Design the sheet for the stator of a six-pole servo motor, 4,500 rpm, whose stack is also the motor's outer wall. Positions are (across, up) from the axis.
- Stack length 98.35 mm; 20,000 stacks a year.
- Rotor: 39.3 mm at its widest, drawn through the bore in assembly. Estimated gap field 0.8 T.
- Winding: nine coils of 30 turns, 1.12 mm wire, each spanning 60°, one coil side a slot, with 0.5 mm insulation.
- Shields at both ends: about 95 mm square.
- Four M5 tie screws at (42, 21), repeated every 90°; one 2.5 mm spring pin at each end of the stack, at (43.5, -25.8).
- A 5 mm key must pass along each corner at (35.4, 35.4).
- The sheets are joined by one weld along the underside, which must not stand proud.

Six poles at 4,500 rpm make 225 Hz, so I take 0.35 mm electrical steel, M270-35A. The stack needs 281 sheets, 5.6 million a year, which calls for a progressive die.

Nine coils with one side a slot give 18 slots. The bore of 40.5 mm leaves the rotor 0.6 mm all round. Teeth are 4.2 mm wide with parallel sides: each gathers the flux of a 7.07 mm pitch, so it works at about 0.8 x 7.07 / 4.2 = 1.35 T. The slots reach to radius 36.5 and hold the 30 wires with their insulation. Their 2 mm mouths let the wire pass.

Behind the slots 11 mm of iron remains on the flats. The corners are cut back 17.5 mm with an 8 mm radius for the key. A groove 3 mm wide and 0.8 mm deep hides the weld.

CAD program (CadQuery, mm):

```python
"""Stator lamination."""

import math
import cadquery as cq

SHEET = 0.35
SEAM_W, SEAM_DEPTH = 3, 0.8  # groove in the stack's underside for its laser seam
STACK_W = 95
FLUTE_DEPTH, FLUTE_R, EDGE_R = 17.5, 8, 2  # the flutes let a key reach the mounting screws
BREAK = 0.5  # corners within this distance of the square's sides are rounded
PIN_AT = (43.5, -25.8)
SPRING_PIN_D = 2.5
TIE_AT = (42, 21)
SLOTS = 18
FIRST_SLOT = 30
SLOT_PITCH = 360 / SLOTS
STATOR_BORE = 40.5
TOOTH_W = 4.2
SLOT_MOUTH = 2
SLOT_TOP = 21.25
SLOT_FLOOR = 36.5
SLOT_R = 1.5
SHEET_HOLE = 5.3


def tan(degrees):
    return math.tan(math.radians(degrees))


def polar(radius, degrees):
    return radius * math.cos(math.radians(degrees)), radius * math.sin(math.radians(degrees))


def pinwheel(point, count=4):
    """A point and its images at even steps round the axis."""
    return [polar(math.hypot(*point), math.degrees(math.atan2(point[1], point[0])) + k * 360 / count) for k in range(count)]


TIE_HOLES = pinwheel(TIE_AT)


def body(width):
    """The square with a round flute in each corner."""
    flutes = (
        cq.Workplane("XY")
        .rarray(width, width, 2, 2)
        .rect(2 * FLUTE_DEPTH, 2 * FLUTE_DEPTH)
        .extrude(SHEET)
        .edges("|Z")
        .fillet(FLUTE_R)
    )
    return (
        cq.Workplane("XY")
        .rect(width, width)
        .extrude(SHEET)
        .cut(flutes)
        .edges("|Z")
        .filter(lambda e: max(abs(e.Center().x), abs(e.Center().y)) > width / 2 - BREAK)
        .fillet(EDGE_R)
    )


def slot_half_width(radius):
    """Between teeth with parallel sides."""
    return radius * tan(SLOT_PITCH / 2) - TOOTH_W / 2 / math.cos(math.radians(SLOT_PITCH / 2))


def slot_cutter():
    """The slot that lies along +X, with its mouth into the bore."""
    corners = [(r, side * slot_half_width(r)) for r, side in ((SLOT_TOP, -1), (SLOT_FLOOR, -1), (SLOT_FLOOR, 1), (SLOT_TOP, 1))]
    mouth_start = STATOR_BORE / 2 - 1
    mouth = (
        cq.Workplane("XY", origin=(mouth_start, 0, 0))
        .box(SLOT_TOP + 1 - mouth_start, SLOT_MOUTH, SHEET, centered=(False, True, False))
    )
    return (
        cq.Workplane("XY")
        .polyline(corners)
        .close()
        .extrude(SHEET)
        .edges("|Z")
        .edges(">X")
        .fillet(SLOT_R)
        .union(mouth)
    )


SEAM_CORNERS = [(side * (SEAM_W / 2 - depth), depth - STACK_W / 2) for side, depth in ((-1, 0), (-1, SEAM_DEPTH), (1, SEAM_DEPTH), (1, 0))]

# rim, weld groove, and the holes for the tie screws and the spring pin
sheet = body(STACK_W)
sheet = sheet.cut(cq.Workplane("XY").polyline(SEAM_CORNERS).close().extrude(SHEET))
sheet = sheet.cut(cq.Workplane("XY").pushPoints(TIE_HOLES).circle(SHEET_HOLE / 2).extrude(SHEET))
sheet = sheet.cut(cq.Workplane("XY").pushPoints([PIN_AT]).circle(SPRING_PIN_D / 2).extrude(SHEET))

# bore and slots
sheet = sheet.cut(cq.Workplane("XY").circle(STATOR_BORE / 2).extrude(SHEET))
slot = slot_cutter()
for k in range(SLOTS):
    sheet = sheet.cut(slot.rotate((0, 0, 0), (0, 0, 1), FIRST_SLOT + k * SLOT_PITCH))

result = sheet
```
